Each rotor of a small toy drone has two separate blades that swing freely on pins. They fold together for the bag and fling themselves straight in flight. This is the blade for the rotors that turn anticlockwise, seen from above.

Measured from the pin's axis, with the rotor's axis 6 mm inboard:
- The pin is 2.6 mm across, in a gap 2.4 mm high between two hub plates.
- The hub's centre post is 4.7 mm across. The blade must clear it and swing at least 97° each way.
- A guard stands 50 mm out; stay at least 2 mm clear of it.
- Two blades lift 0.43 N at 8,800 rpm, for 3.7 mN·m.
- It will hit furniture and fingers.
- Make 1.2 million a year, matched closely in weight.

A blade that hits furniture should bend and come back, so it is moulded in polypropylene, which is also light. Lightness matters at the pin: about 0.46 g at 25 mm from the rotor's axis, at 922 rad/s, pulls 10 N. The eye's section beside its bore is (6.9 - 2.8) x 2.2 = 9 mm², so that is only about 1 MPa.

The eye is 6.9 mm across and clears the post by 0.2 mm. It is 2.2 mm thick in the 2.4 mm gap, with a 2.8 mm bore, so it swings freely through about 103° each way.

The tip ends about 47 mm from the pin. The chord is widest, 13.6 mm, about a quarter of the way out and narrows to about 7.6 mm. The pitch falls from 18° there to about 9° at the tip, where the air meets the blade faster. The section is 1.1 mm thick with a round nose and a 0.3 mm trailing edge, thin enough for drag and still mouldable.

The model, in CadQuery:

```python
"""Blade A."""

import math
import cadquery as cq


def tan(degrees):
    return math.tan(math.radians(degrees))


LEAD_IN = 0.3
HUB_GAP = 2.4
HUB_PIN_D, BLADE_PLAY = 2.6, 0.2
BLADE_EYE_R, PAD_END, PAD_R, BLADE_L, TIP_RAKE, TIP_R = 6.9 / 2, 9.2, 2.1, 46.8, 11, 1.4
PAD_RIM, PAD_DISH = 0.8, 0.3
AEROFOIL = [(0, 0.2), (0.03, 0.56), (0.12, 0.92), (0.33, 1.1), (0.65, 1.05), (0.87, 0.8), (1, 0.3)]  # share of the chord from the nose, and the thickness there
BLADE_STEP = 4
BLADE_ROWS = [  # station, leading edge y and z, trailing edge y and z, camber
    (1, 3.0, 0.1, -3.0, -0.1, 0.0), (5, 4.3, 0.5, -5.2, -0.7, 0.2), (9, 5.5, 1.4, -7.0, -2.2, 0.6), (13, 6.1, 1.7, -6.8, -2.5, 0.8),
    (25, 5.4, 1.3, -5.6, -1.6, 0.7), (49, 3.7, 0.6, -3.5, -0.5, 0.3)]


def level(z):
    return cq.Workplane("XY", origin=(0, 0, z))


def blade_stations():
    """The blade's rows at even steps."""
    rows = [tuple(p + (q - p) * (x - a[0]) / (b[0] - a[0]) for p, q in zip(a, b)) for a, b in zip(BLADE_ROWS, BLADE_ROWS[1:]) for x in range(a[0], b[0], BLADE_STEP)]
    return [*rows, BLADE_ROWS[-1]]


def camber_point(row, share, lift=0.0):
    x, lead_y, lead_z, trail_y, trail_z, camber = row
    return cq.Vector(x, lead_y + (trail_y - lead_y) * share, lead_z + (trail_z - lead_z) * share + 4 * camber * share * (1 - share) + lift)


def blade_section(row):
    """An aerofoil with a round nose and a thin trailing edge."""
    top, under = [[camber_point(row, share, side * thick / 2) for share, thick in AEROFOIL] for side in (1, -1)]
    steps = [math.sqrt(share + 0.005) for share, _ in AEROFOIL]
    return cq.Wire.assembleEdges([
        cq.Edge.makeSpline(top, parameters=steps),
        cq.Edge.makeLine(top[-1], under[-1]),
        cq.Edge.makeSpline(under, parameters=steps),
        cq.Edge.makeLine(under[0], top[0]),
    ])


def make_blade_a():
    """Turns anticlockwise, seen from above. Origin in the middle of its eye."""
    half = (HUB_GAP - BLADE_PLAY) / 2
    _, lead, _, trail, _, _ = BLADE_ROWS[-1]
    blade = cq.Workplane(obj=cq.Solid.makeLoft([blade_section(row) for row in blade_stations()]))

    corners = [(BLADE_L + y * tan(TIP_RAKE), y) for y in (trail - 0.1, lead + 0.1)]
    tip = (
        level(-5)
        .polyline([(0, -20), (BLADE_L - 12, -20), (BLADE_L - 8, trail - 1.1), *corners, (BLADE_L - 8, lead + 1.0), (BLADE_L - 12, 20), (0, 20)])
        .close()
        .extrude(10)
        .edges("|Z")
        .edges(">>X or >>X[-2]")
        .fillet(TIP_R)
    )

    pad = (
        level(-half)
        .moveTo(2, BLADE_EYE_R)
        .lineTo(0, BLADE_EYE_R)
        .threePointArc((-BLADE_EYE_R, 0), (0, -BLADE_EYE_R))
        .lineTo(2, -BLADE_EYE_R)
        .spline(
            [(PAD_END - 0.8 * PAD_R, -PAD_R), (PAD_END, 0), (PAD_END - 0.8 * PAD_R, PAD_R), (2, BLADE_EYE_R)],
            tangents=[(1, 0), (-1, 0)],
            includeCurrent=True,
        )
        .close()
        .extrude(2 * half)
    )

    # A dish follows the pad's outline, outside the hub
    start, end = BLADE_EYE_R + 0.3, PAD_END - PAD_RIM
    dish = (
        level(half)
        .moveTo(end - 1.1, PAD_R - PAD_RIM)
        .lineTo(start, BLADE_EYE_R - 1.3 * PAD_RIM)
        .lineTo(start, 1.3 * PAD_RIM - BLADE_EYE_R)
        .lineTo(end - 1.1, PAD_RIM - PAD_R)
        .threePointArc((end, 0), (end - 1.1, PAD_R - PAD_RIM))
        .close()
        .extrude(-PAD_DISH)
    )

    bore_d = HUB_PIN_D + BLADE_PLAY
    return (
        blade.intersect(tip)
        .union(pad)
        .cut(dish)
        .copyWorkplane(level(half))
        .pushPoints([(0, 0)])
        .cskHole(bore_d, bore_d + 2 * LEAD_IN, 90)
    )


result = make_blade_a()
```
